- Hinge pin for the nylon links of a small robot's track.
- Datum: the outer face of the link, depth measured inward.
- Hole: a 1.5 mm seat to 2.4 mm deep, with a 0.3 mm lead-in; a 1.3 mm guide to 2.95 mm; then, from 3.2 mm, 1.4 mm holes, alternately in this link and its neighbour, to 42.8 mm. The 1.4 mm holes are set 0.1 mm off the hinge's axis, toward the middle of their own link.
- It must stay fixed in the seat and turn freely in the neighbour, with 0.2 mm of play.
- When a track is closed by hand, the holes may be 0.4 mm out of line.
- Pull across the hinge: 14 N. The neighbour's rubbing can push the pin out with 3.5 N.
- Nylon seats vary in size and swell in damp air.
- Nothing may stand out of the link's faces.
- 376,000 a year.

At this quantity the pin must come straight from wire, without turning. Cold heading forms both ends of a 1.2 mm stainless 304 wire.

The last 2.4 mm is upset to 1.53 mm, as the blank for a straight knurl of 1.7 mm over its crests. Ridges 0.2 mm over the seat cut into the nylon and still grip when a seat is moulded wide; a smooth pin would depend on a close fit. The shoulder of the upset end meets the step in the seat when the pin is flush.

The rest stays at 1.2 mm and is free in the 1.4 mm holes. Even if one finger took the whole 14 N, double shear would be only 14 / (2 x 1.13) = 6 MPa. Bending weighs more: a 5.9 mm finger between knuckles whose middles are 10.4 mm apart gives 14 x (10.4 / 4 - 5.9 / 8) = 26 N mm, and 26 / 0.17 = 153 MPa. Even soft 304 yields only at about 205 MPa.

A point 1.2 mm long, down to 0.6 mm, finds holes that are out of line. The pin is 42 mm long and ends 0.8 mm inside the far face.

CAD program (CadQuery, mm):

```python
"""Track pin: z from its point. The upset end, at z = 42, lies flush with the link's outer face."""

import cadquery as cq

PIN_D, PIN_L, PIN_CHAMFER = 1.2, 42, 0.2
PIN_TIP_D, PIN_POINT_L = 0.6, 1.2  # a long point finds holes that are 0.4 out of line
PIN_HEAD_D, PIN_HEAD_L = 1.53, 2.4  # its upset end is the blank for the knurl

PIN_PROFILE = [(0, 0), (PIN_TIP_D / 2, 0), (PIN_D / 2, PIN_POINT_L), (PIN_D / 2, PIN_L - PIN_HEAD_L - (PIN_HEAD_D - PIN_D) / 2), (PIN_HEAD_D / 2, PIN_L - PIN_HEAD_L),
               (PIN_HEAD_D / 2, PIN_L - PIN_CHAMFER), (PIN_HEAD_D / 2 - PIN_CHAMFER, PIN_L), (0, PIN_L)]

pin = cq.Workplane("XZ").polyline(PIN_PROFILE).close().revolve(360, (0, 0, 0), (0, 1, 0))

result = pin
```
